- This part closes the top of an outrunner's spinning ring and passes its torque, 13 N m at peak, to the propeller's boss. Speed: 8,700 rpm.
- Datum: its top face, on the motor's axis.
- Ring: bore 97 mm for the top 9 mm, then a step in to 95. Twelve M3 countersunk screws enter radially at equal angles, 4.5 mm below the datum, from a 102 mm outside.
- Boss: stands on the datum, with four M4 screws on a 42 mm circle.
- Shaft: 12.025 mm, pressed in, with a 16 mm shoulder below. Shaft and boss squeeze the part between them with 7.8 kN.
- The still windings end 10.5 mm below the datum, between 26.5 and 41 mm radius. They need cooling air.
- 48 a year, in outdoor air.

A flat disc does it all: 9 mm thick, which fills the ring's bore down to its step and stays 1.5 mm above the windings. The rim is 96.92 mm, a close running fit in 97, so the ring is centred by the bore and not by its screws.

The 12 mm bore is reamed for the press fit. Around it the shaft's shoulder bears with 7,800 / 88 = 89 MPa, which 7075-T6 takes easily.

Six curved vents, 13 mm wide at 35 mm radius, open over the windings. The spokes between them are still 8.6 mm wide and 9 mm deep, and 13 N m puts only 62 N on each. The radial M3 threads end 2.5 mm outside the vents, so none breaks through.

It is turned, then milled and tapped, tumbled and anodised. The bore is plugged for the anodising, whose film would close it by 0.01 to 0.02 mm, much against a press of 0.025.

CAD program (CadQuery, mm):

```python
"""Bell cap. Its top face, the datum, lies at z = 81."""

import math

import cadquery as cq

MOTOR_D = 102
BELL_Z = (16, 81)
RIM = 9
RIM_D = 97
CAP_SCREWS = 12
VENTS, VENT_R, VENT_WIDTH, VENT_ARC = 6, 35, 13, 24
BEARING_BORE = 12
CAP_Z = BELL_Z[1] - RIM
BOSS_SCREW_R = 21


def turned(profile):
    """A round piece from its half section (radius, height)."""
    return cq.Workplane("XZ").polyline(profile).close().revolve(360, (0, 0), (0, 1))


BELL_SCREW_Z = (BELL_Z[0] + RIM / 2, BELL_Z[1] - RIM / 2)
SPIGOT_D, CAP_TAP_DEPTH = RIM_D - 0.08, 4.5


def polar(radius, angle):
    """The point at a radius and an angle in degrees."""
    return radius * math.cos(math.radians(angle)), radius * math.sin(math.radians(angle))


def vents():
    inner, outer = VENT_R - VENT_WIDTH / 2, VENT_R + VENT_WIDTH / 2
    windows = cq.Workplane("XY")
    for k in range(VENTS):
        middle = 360 * (k + 0.5) / VENTS
        start, end = middle - VENT_ARC / 2, middle + VENT_ARC / 2
        # the outermost points of the round ends
        start_x, start_y = polar(VENT_R, start)
        end_x, end_y = polar(VENT_R, end)
        start_dx, start_dy = polar(VENT_WIDTH / 2, start - 90)
        end_dx, end_dy = polar(VENT_WIDTH / 2, end + 90)
        windows = (
            windows.moveTo(*polar(outer, start))
            .threePointArc(polar(outer, middle), polar(outer, end))
            .threePointArc((end_x + end_dx, end_y + end_dy), polar(inner, end))
            .threePointArc(polar(inner, middle), polar(inner, start))
            .threePointArc((start_x + start_dx, start_y + start_dy), polar(outer, start))
            .close()
        )
    return windows


cap = turned([(BEARING_BORE / 2, CAP_Z), (SPIGOT_D / 2 - 0.3, CAP_Z), (SPIGOT_D / 2, CAP_Z + 0.3), (SPIGOT_D / 2, BELL_Z[1]), (BEARING_BORE / 2, BELL_Z[1])])
cap = cap.cut(vents().extrude(BELL_Z[1]))
cap = (
    cap.faces(">Z")
    .workplane(origin=(0, 0, BELL_Z[1]))
    .polarArray(BOSS_SCREW_R, 45, 360, 4)
    .hole(4)  # M4
)

cap_screw = (
    cq.Workplane("YZ", origin=(MOTOR_D / 2, 0, BELL_SCREW_Z[1]))
    .circle(1.5)  # M3
    .extrude(-((MOTOR_D - RIM_D) / 2 + CAP_TAP_DEPTH))
)
for k in range(CAP_SCREWS):
    cap = cap.cut(cap_screw.rotate((0, 0, 0), (0, 0, 1), 360 * k / CAP_SCREWS))

result = cap
```
